This is the bare handle of a seacock, later covered 1.4 mm thick for the hand. Datum: stem axis and the shoulder the handle rests on; heights outward. Open, it points up along the hose.

- Stem: 8 mm, flats 5.5 apart, parallel to the handle; M8 nut and 14.8 mm washer reach height 12.
- Stem boss: radius 9.75, top at −7.5.
- Open stop: 8.5 mm round head, 14 mm sideways and 10.5 mm below the stem, −12.4 to −7.4.
- Shut stop, 90° on: a flat facing down, 9.75 mm above the stem, top at −7.5.
- Moving parts stay above −13.
- Hose clip: 40 mm across, centred at −37.5, from 32 mm above the stem; leave 25 mm for fingers.

It takes 150 N at 90 mm and a 9.53 mm square extension near the tip. Reach: 113 mm. Salty bilge; 4,000 a year.

One strip does everything: 316 stainless, quarter-hard, 2.5 mm thick and 19.5 mm wide. It is pierced and blanked, then bent, tumbled and passivated. Inside bend radii are one thickness.

The width comes from the stops. Both meet the handle 9.75 mm off its centreline, so the two edges of a full-width tab serve as stop faces. The tab is bent inward, 10.5 mm from the stem axis, and clears the boss by 0.75 mm. It reaches −11, which overlaps each stop by about 3.5 mm and stays 2 mm above the limit.

A straight strip would leave 16 mm for fingers. A 40° crank lifts it 14.5 mm and leaves 30.6 mm under the covering.

The stem hole is 8.2 mm with flats 5.7 mm apart. Across it, 13.5 N m gives 87 MPa, so the strip is strong edgewise. A 9.7 mm square hole sits 88 mm out, and the tip ends at 102 mm.

The part in CadQuery (millimetres):

```python
"""Lever."""

from math import radians, tan
import cadquery as cq

SQUARE, SQUARE_R = 9.7, 0.8  # takes a 3/8 inch square drive
STEM_FLATS = 5.5
NUT_D = 8
LEVER_T, LEVER_W, LEVER_LENGTH, TIP_R = 2.5, 19.5, 102, 7
BEND_R = LEVER_T
TAB_AT, TAB_LENGTH, TAB_CORNER = 11.75, 11, 0.8
CRANK_AT, CRANK_RISE, CRANK_ANGLE = 15, 14.5, 40
SQUARE_AT, KEY_PLAY = 88, 0.2


def lever_line(end):
    """The corners (x, z) of the middle of the strip, from the tab's tip to x = end."""
    z, run = LEVER_T / 2, CRANK_RISE / tan(radians(CRANK_ANGLE))
    return [(-TAB_AT, -TAB_LENGTH), (-TAB_AT, z), (CRANK_AT, z), (CRANK_AT + run, z + CRANK_RISE), (end, z + CRANK_RISE)]


def strip(line, thickness, width, tip_r):
    """A strip bent along a line of (x, z) corners, its tip rounded."""
    half = thickness / 2
    miter = half * tan(radians(CRANK_ANGLE / 2))
    # from the middle of the strip to its upper side, at each corner
    steps = [(-half, 0), (-half, half), (-miter, half), (-miter, half), (0, half)]
    upper = [(x + dx, z + dz) for (x, z), (dx, dz) in zip(line, steps)]
    lower = [(x - dx, z - dz) for (x, z), (dx, dz) in zip(line, steps)]

    bent = cq.Workplane("XZ").polyline(upper + lower[::-1]).close().extrude(width / 2, both=True)
    bends = [
        (lower[1], BEND_R),
        (upper[1], BEND_R + thickness),
        (upper[2], BEND_R),
        (lower[2], BEND_R + thickness),
        (lower[3], BEND_R),
        (upper[3], BEND_R + thickness),
    ]
    for (x, z), radius in bends:
        bent = bent.edges(cq.selectors.NearestToPointSelector((x, 0, z))).fillet(radius)
    return bent.edges("|Z and >X").fillet(tip_r)


def square_hole():
    return (
        cq.Workplane("XY")
        .center(SQUARE_AT, 0)
        .rect(SQUARE, SQUARE)
        .extrude(2 * CRANK_RISE)
        .edges("|Z")
        .fillet(SQUARE_R)
    )


def stem_hole():
    flats = cq.Workplane("XY").rect(2 * NUT_D, STEM_FLATS + KEY_PLAY).extrude(LEVER_T)
    return cq.Workplane("XY").circle((NUT_D + KEY_PLAY) / 2).extrude(LEVER_T).intersect(flats)


def make_lever():
    return (
        strip(lever_line(LEVER_LENGTH), LEVER_T, LEVER_W, TIP_R)
        .edges("|X and <Z")
        .fillet(TAB_CORNER)
        .cut(stem_hole())
        .cut(square_hole())
    )


result = make_lever()
```
